Design the fork that carries a robot's wrist and its bend drive. From the rear joint face, the bend axis lies 406 mm ahead. The rear face meets an Ø62 recess and twelve Ø5.5 holes on a 110 circle, through an 18 mm flange, with a Ø5 dowel at radius 55, level on the reducer's side. From the dowel, the holes lie at 21, 45 and 69° in each quarter. The wrist is 70 wide, 73 at its tool drive's round flange, and bends 130° each way from straight ahead. With its screw heads, its block swings within radius 80 between the arms. On one side a reducer has an Ø48 pilot and eight M3 on a 56 circle, with its seat 42 from the middle. The other side takes a pivot with an Ø38 pilot and four M3 on 45. A 40 mm square motor, 96 long, lies across the fork at 274 mm, on an 82 × 54 plate whose seat is 38 from the middle. Each side takes a cover on six M4: on the centre line at 120 and 442 mm, and 36 above and below it at 234 and 335 mm. Under the covers, the reducer's side takes a plug bracket on two M3 at 220 mm, 14 above and below the line, and the other side a lead clip on one M3 at 318 mm, 16 below it. Bending at the rear reaches 600 N m. Volume: 300 a year.

Two arms hold the wrist from both sides, so neither its reducer nor its pivot hangs free. The piece is one cored sand casting in A356, which keeps the far end light. It is milled on both sides and at the flange.

The arms are 74 mm apart, 2 clear of the wrist on each side, and 11 thick. At full bend the edge of the Ø73 flange dips between them, 1.2 clear on each side. The gap's end lies 84 mm from the bend axis, 4 beyond the block's swing. Behind the reducer's seat 5 mm of metal takes its M3 threads.

The motor is longer than the fork's 96 mm width allows once it hangs from its seat, so the body is a hollow box that is open on both sides. Its top and bottom walls are 7 mm.

The neck is Ø68 over an Ø52 bore, and 600 N m gives 30 MPa there before its four ribs are counted. The 25 mm flange has 17 mm of M5 thread under 8 mm of clearance.

The part in build123d (millimetres):

```python
"""Wrist fork.

x runs forward along the forearm's axis from the elbow's axis, J3: the rear joint face is at x = 336, and the bend axis, J5, lies along y at x = 742.
z is up. The reducer and its belt are on the +y side, the pivot and the cables on the -y side.
"""

import math
from collections import namedtuple
from functools import cache
from build123d import *

FOREARM_L = 742  # J3 to the wrist centre, along the forearm
DRAFT = 1  # degrees, on sand-cast walls
STOCK = 3  # on cast faces that are machined
PRINT = 15  # how far a core stands out of its casting
LEAD_IN = 0.5  # chamfer at seats and spigots
RING_LEAD = (2, 30)  # length and angle of the lead-in of a seat that an O-ring enters
PLAY = 0.04  # off a spigot, in its H7 seat
SLOT_FLOAT = 0.5  # each way along its slot, for a dowel that only clocks
DRILL_POINT, JIG_POINT = 140, 118  # degrees, on the mill and in the jig
ZERO_HOLE = (3, 5)  # a reamed hole on each side of a joint takes the two pins of the gauge that sets its zero
PITCH = {3: 0.5, 4: 0.7, 5: 0.8, 6: 1, 8: 1.25, 10: 1.5, 12: 1.75, 16: 2, 25: 1.5}
CLEAR = {3: 3.4, 4: 4.5, 5: 5.5, 6: 6.6, 8: 9, 10: 11, 12: 13.5, 16: 18}
SUNK_HEAD = 2.24  # ISO 10642: head over thread
CENTRE = [(0, 0)]


def polar(d, count, first=0):
    return [(d / 2 * math.cos(a), d / 2 * math.sin(a)) for a in (math.radians(first + 360 * k / count) for k in range(count))]


def corners(u, v, at=(0, 0)):
    return [(at[0] + i * u, at[1] + k * v) for i, k in ((1, 1), (-1, 1), (-1, -1), (1, -1))]


RIB_T = 8
SPIGOT_L = 3
TUBE_DOWEL = [(55, 0)]
TUBE_X = (169.5, 336)
TUBE_BORE = 52
TUBE_SPIGOT = 62
TUBE_FLANGE_D = 125
RIB_H = 30  # ribs, from their backs
TUBE_SCREWS = [p for first in (21, 45, 69) for p in polar(110, 4, first)]
FORK_FLANGE_T, NECK_D, NECK_RIB_R = 25, 68, 59
FORK_R, FORK_Y, FORK_BACK = 42, 48, 492
FORK_GAP, FORK_THROAT = 37, 658
FORK_ROOM, FORK_WINDOW = (466, 650, 35, 30), (546, 644, 29)  # not used (the room begins at x = 457), x of its front end, half height, y of the belt-side wall; the windows' ends on the belt and lead sides, half height
PLUG_BRACKET_SCREWS = [(556, 14), (556, -14)]
WRIST_COVER_SCREWS = [(-286, 0), (-172, 36), (-71, 36), (36, 0), (-71, -36), (-172, -36)]  # from J5
J5 = namedtuple("Flat", "flange flange_t seat circle body back cover cover_y output output_y bolts")(62, 3, 42, 56, 48, 48, 44, 53.5, 40, 28, 26)  # size 17
J5_CENTRES = 132
J5_PLATE, J5_PLATE_Y, J5_PLATE_SCREWS, J5_HATCH = (82, 54, 5), 38, corners(32, 20), (52, 44)
TRUNNION = (55, 3, 38, 28, 21)  # flange, its thickness, pilot, shoulder, bore
TRUNNION_SCREWS = polar(45, 4, 45)
LEAD_CLIP_AT = (654, -16)
J5_FACE = Plane((FOREARM_L, 0, 0), (1, 0, 0), (0, 1, 0))
J5_PLATE_FACE = Plane((FOREARM_L - J5_CENTRES, J5_PLATE_Y, 0), (1, 0, 0), (0, 1, 0))
CHEEK_FACES = [Plane((FOREARM_L, way * FORK_Y, 0), (1, 0, 0), (0, way, 0)) for way in (1, -1)]


def outline(points):
    """A polygon through (u, v) or (u, v, corner radius)."""
    ends = []
    for before, here, after in zip(points[-1:] + points[:-1], points, points[1:] + points[:1]):
        p, r = Vector(*here[:2]), here[2] if len(here) > 2 else 0
        a, b = (Vector(*before[:2]) - p).normalized(), (Vector(*after[:2]) - p).normalized()
        half = math.acos(a.dot(b)) / 2
        ends.append((p + a * (r / math.tan(half)), p + (a + b).normalized() * (r / math.sin(half) - r), p + b * (r / math.tan(half))) if r else (p, None, p))
    return closed(ends)


def wrapped(circles):
    """The outline that a band takes anticlockwise round circles (u, v, r); it passes inside those with a negative r."""
    normals = [math.atan2(b[1] - a[1], b[0] - a[0]) - math.acos(max(-1, min(1, (a[2] - b[2]) / math.dist(a[:2], b[:2])))) for a, b in zip(circles, circles[1:] + circles[:1])]
    ends = []
    for (u, v, r), come, go in zip(circles, normals[-1:] + normals[:-1], normals):
        turn = (go - come) % math.tau if r > 0 else -((come - go) % math.tau)
        first, middle, last = (Vector(u + r * math.cos(come + turn * k), v + r * math.sin(come + turn * k)) for k in (0, 0.5, 1))
        ends.append((first, middle if r else None, last))
    return closed(ends)


def closed(ends):
    """A face from corners (start, middle of the arc or None, end), with straight lines between them."""
    edges = []
    for (first, middle, last), (following, _, _) in zip(ends, ends[1:] + ends[:1]):
        gap = (following - last).length > 1e-3
        if middle is not None:
            edges.append(Edge.make_three_point_arc(first, middle, last if gap else following))
        if gap:
            edges.append(Edge.make_line(last, following))
    face = Face(Wire(edges))
    return face if face.normal_at().Z > 0 else -face


def rounded(w, h, r, at=(0, 0)):
    return outline([(*p, r) for p in corners(w / 2, h / 2, at)])


def disc(d, at=(0, 0)):
    return Face(Wire.make_circle(d / 2, Plane((*at, 0))))


def stadium(u0, u1, r, v=0):
    return wrapped([(u0, v, r), (u1, v, r)])


def side(y):
    """The plane across y: u along x, v along z, facing the cable side."""
    return Plane.XZ.offset(-y)


def prism(face, plane, height):
    return Solid.extrude(plane * face, plane.z_dir * height)


def drawn(face, plane, height, edge=0, draft=DRAFT):
    """A cast prism that narrows away from the plane, with its far edge rounded."""
    way = plane.z_dir * math.copysign(1, height)
    solid = Solid.extrude_taper(plane * (face if height > 0 else -face), way * abs(height), draft)
    return solid.fillet(edge, solid.faces().sort_by(Axis((0, 0, 0), way))[-1].edges()) if edge else solid


def parted(face, plane, up, down, edge=0):
    """A cast prism that narrows both ways from its parting."""
    return drawn(face, plane, up, edge).fuse(drawn(face, plane, -down, edge))


def roofed(solid, parting, u0, u1):
    """The solid between u0 and u1 along the parting's x, with draft on both ends."""
    return solid & parted(outline([(u0, -1000), (u1, -1000), (u1, 1000), (u0, 1000)]), parting, 200, 200)


def turned(points, plane=Plane.XY):
    """A solid of revolution about the plane's normal, from (r, z) or (r, z, corner radius)."""
    return Solid.revolve(Plane.XZ * outline(points), 360, Axis.Z).transform_shape(plane.reverse_transform)


def rod(d, z0, z1, plane=Plane.XY, at=(0, 0)):
    return prism(disc(d, at), plane.offset(z0), z1 - z0)


def block(x0, x1, y0, y1, z0, z1):
    return Solid.make_box(abs(x1 - x0), abs(y1 - y0), abs(z1 - z0), Plane((min(x0, x1), min(y0, y1), min(z0, z1))))


def remove(*solids):
    add(list(solids), mode=Mode.SUBTRACT)


def spots(plane, height, way, at=CENTRE):
    """Places on a face at that height over the plane; their z points out of the metal, along the plane's normal (1) or against it (-1)."""
    return [Plane(plane.from_local_coords((u, v, height)), plane.x_dir, plane.z_dir * way).location for u, v in at]


def on_x(x, way, at=CENTRE):
    return spots(Plane.YZ, x, way, at)


def on_y(y, way, at=CENTRE):
    return spots(Plane.XZ, -y, -way, at)


def on_z(z, way, at=CENTRE):
    return spots(Plane.XY, z, way, at)


Holes = namedtuple("Holes", "kind at d depth above fine point", defaults=[0, None, DRILL_POINT])


def lifted(holes, height):
    return [place * Pos(0, 0, height) for place in holes.at]


def floors(holes):
    return lifted(holes, -holes.depth)


def pitch_of(holes):
    return holes.fine or PITCH[holes.d]


def core_depth(holes):
    return holes.depth + 3 * pitch_of(holes)


def point_length(d, angle=DRILL_POINT):
    return d / 2 / math.tan(math.radians(angle / 2))


def slot_outline(holes):
    return stadium(-SLOT_FLOAT, SLOT_FLOAT, (holes.d + PLAY) / 2)


def drill(*groups):
    """Cuts groups of holes in the part that is being built."""
    tools = []
    for holes in groups:
        r, top = holes.d / 2, holes.above + 0.5
        profile = [(0, top), (r, top), (r, -holes.depth), (0, -holes.depth)]
        if holes.kind == "seat":
            profile[1:2] = [(r + LEAD_IN + top, top), (r, -LEAD_IN)] if not holes.above else [(r + LEAD_IN, top), (r + LEAD_IN, 0), (r, -LEAD_IN)]
        if holes.kind == "ring seat":
            profile[1:2] = [(r + (RING_LEAD[0] + top) * math.tan(math.radians(RING_LEAD[1])), top), (r, -RING_LEAD[0])]
        if holes.kind == "sunk":
            bore = CLEAR[holes.d] / 2
            profile[1:3] = [(SUNK_HEAD * r + top, top), (bore, bore - SUNK_HEAD * r), (bore, -holes.depth)]
        if holes.kind == "tap":
            core = r - pitch_of(holes) / 2
            profile[3:] = [(core, -holes.depth), (core, -core_depth(holes)), (0, -core_depth(holes) - point_length(2 * core))]
        if holes.kind == "ream":
            profile[3] = (0, -holes.depth - point_length(holes.d, holes.point))
        tool = prism(slot_outline(holes), Plane.XY.offset(-holes.depth), holes.depth + top) if holes.kind == "slot" else turned(profile)
        tools += [tool.moved(place) for place in holes.at]
    remove(*tools)


def zero_holes(at):
    return Holes("ream", at, *ZERO_HOLE, 0.5, point=JIG_POINT)


def rib(start, end, plane):
    """A tapered rib whose rounded back runs from start to end (r, z), toward the plane's x."""
    a, b = (plane.from_local_coords((r, 0, z)) for r, z in (start, end))
    out = plane.y_dir.cross(b - a).normalized()
    return drawn(rounded(RIB_T + 1, (b - a).length, 0), Plane((a + b) / 2 - out * RIB_H, plane.y_dir, out), RIB_H, 2.5)


def cast_flange(u0, u1, axis, parting):
    return roofed(rod(TUBE_FLANGE_D + 4, u0 - 1, u1 + 1, axis), parting, u0, u1)


FORK_X = TUBE_X[1]
FORK_RELIEFS = Holes("flat", on_x(FORK_X, -1, TUBE_SCREWS), CLEAR[5], 8)  # for the screws' plain shanks
FORK_TAPS = Holes("tap through", floors(FORK_RELIEFS), 5, FORK_FLANGE_T - FORK_RELIEFS.depth)
FORK_SLOT = Holes("slot", on_x(FORK_X, -1, TUBE_DOWEL), 5, 7)
FORK_COVER_TAPS = [Holes("tap", spots(face, 0, 1, WRIST_COVER_SCREWS), 4, 7) for face in CHEEK_FACES]
FORK_ZERO = zero_holes(on_z(FORK_R, 1, [(FOREARM_L, -(FORK_GAP + FORK_Y) / 2)]))
LEAD_CLIP_TAP = Holes("tap", on_y(-FORK_Y, -1, [LEAD_CLIP_AT]), 3, 7)
PLUG_BRACKET_TAPS = Holes("tap", on_y(FORK_Y, 1, PLUG_BRACKET_SCREWS), 3, 7)
J5_CASE_BOLTS = polar(J5.circle, 8, 22.5)
J5_MOUTH = Holes("flat", spots(J5_FACE, FORK_Y, 1), J5.flange + 1, FORK_Y - J5.seat)
J5_SEAT = Holes("seat", spots(J5_FACE, J5.seat, 1), J5.body, J5.seat - FORK_GAP + 1)
J5_CASE_TAPS = Holes("tap through", spots(J5_FACE, J5.seat, 1, J5_CASE_BOLTS), 3, J5.seat - FORK_GAP)
TRUNNION_SEAT = Holes("seat", spots(CHEEK_FACES[1], 0, 1), TRUNNION[2], FORK_Y - FORK_GAP + 1)
TRUNNION_TAPS = Holes("tap", spots(CHEEK_FACES[1], 0, 1, TRUNNION_SCREWS), 3, 7)
J5_PLATE_TAPS = Holes("tap through", spots(J5_PLATE_FACE, 0, 1, J5_PLATE_SCREWS), 4, J5_PLATE_Y - FORK_ROOM[3])
J5_POCKET = (J5_PLATE[0] + 6, J5_PLATE[1] + 2, 5)


@cache
def fork_body():
    neck_x, r = FORK_X + FORK_FLANGE_T, NECK_D / 2
    with BuildPart() as body:
        add(prism(stadium(FORK_BACK, FOREARM_L, FORK_R), side(FORK_Y + STOCK), 2 * (FORK_Y + STOCK)))
        slot = outline([(FORK_THROAT, -FORK_GAP, 6), (FORK_THROAT, FORK_GAP, 6), (FOREARM_L + 80, FORK_GAP, 0), (FOREARM_L + 80, -FORK_GAP, 0)])
        remove(prism(slot, Plane.XY.offset(-50), 100))
        add(turned([(0, FORK_X), (r + 8, FORK_X), (r + 8, neck_x - 1.5), (r, neck_x - 1.5, 6), (r + 1, FORK_BACK), (0, FORK_BACK)], Plane.YZ))
        add(cast_flange(FORK_X - SPIGOT_L - STOCK, neck_x, Plane.YZ, Plane.XY))
        for toward, end in (((0, 0, 1), (FORK_R - 2, FORK_BACK)), ((0, 1, 0), (FORK_Y - 3, FORK_BACK - FORK_R + 8))):
            add([rib((NECK_RIB_R, neck_x - 6), end, Plane((0, 0, 0), Vector(toward) * way, (1, 0, 0))) for way in (1, -1)])
    return body.part


@cache
def fork_room():
    x0, x1, half, wall = FORK_ROOM
    outside = FORK_Y + STOCK + 1
    with BuildPart() as room:
        add(prism(wrapped([(FORK_BACK, 0, half), (x1 - 6, 6 - half, 6), (x1 - 6, half - 6, 6)]), side(wall), wall + FORK_GAP))
        add(rod(TUBE_BORE, FORK_X - 2 * PRINT, FORK_BACK, Plane.YZ))
        belt_end, x1, half = FORK_WINDOW
        add(prism(wrapped([(FORK_BACK, 0, half), (x1 - 6, 6 - half, 6), (x1 - 6, half - 6, 6)]), side(0), outside))
        add(prism(rounded(*J5_HATCH, 3, (-2, 0)), J5_PLATE_FACE.offset(-12), 30))
        add(prism(wrapped([(FORK_BACK, 0, half), (belt_end - 6, 6 - half, 6), (belt_end - 6, half - 6, 6)]), side(outside), outside - wall + 1))
        add([rod(J5.body - 2 * STOCK, FORK_GAP - 1, outside, J5_FACE), rod(TRUNNION[2] - 2 * STOCK, -outside, 1 - FORK_GAP, J5_FACE)])
    return room.part


flange, spigot = TUBE_FLANGE_D / 2, TUBE_SPIGOT / 2 - PLAY / 2
with BuildPart() as fork:
    add(fork_body())
    remove(fork_room())
    remove(*(block(FORK_BACK - FORK_R - 2, 900, way * FORK_Y, way * 70, -50, 50) for way in (1, -1)))
    remove(turned([(0, -SPIGOT_L), (spigot - LEAD_IN, -SPIGOT_L), (spigot, LEAD_IN - SPIGOT_L), (spigot, 0), (flange - LEAD_IN, 0), (flange, LEAD_IN), (flange, FORK_FLANGE_T + 1), (80, FORK_FLANGE_T + 1), (80, -10), (0, -10)], Plane.YZ.offset(FORK_X)))
    remove(prism(rounded(*J5_POCKET), J5_PLATE_FACE, 20))
    drill(J5_MOUTH, PLUG_BRACKET_TAPS, FORK_RELIEFS)
    drill(J5_SEAT, J5_CASE_TAPS, TRUNNION_SEAT, TRUNNION_TAPS, J5_PLATE_TAPS, FORK_TAPS, FORK_SLOT, *FORK_COVER_TAPS, LEAD_CLIP_TAP, FORK_ZERO)

result = fork.part
```
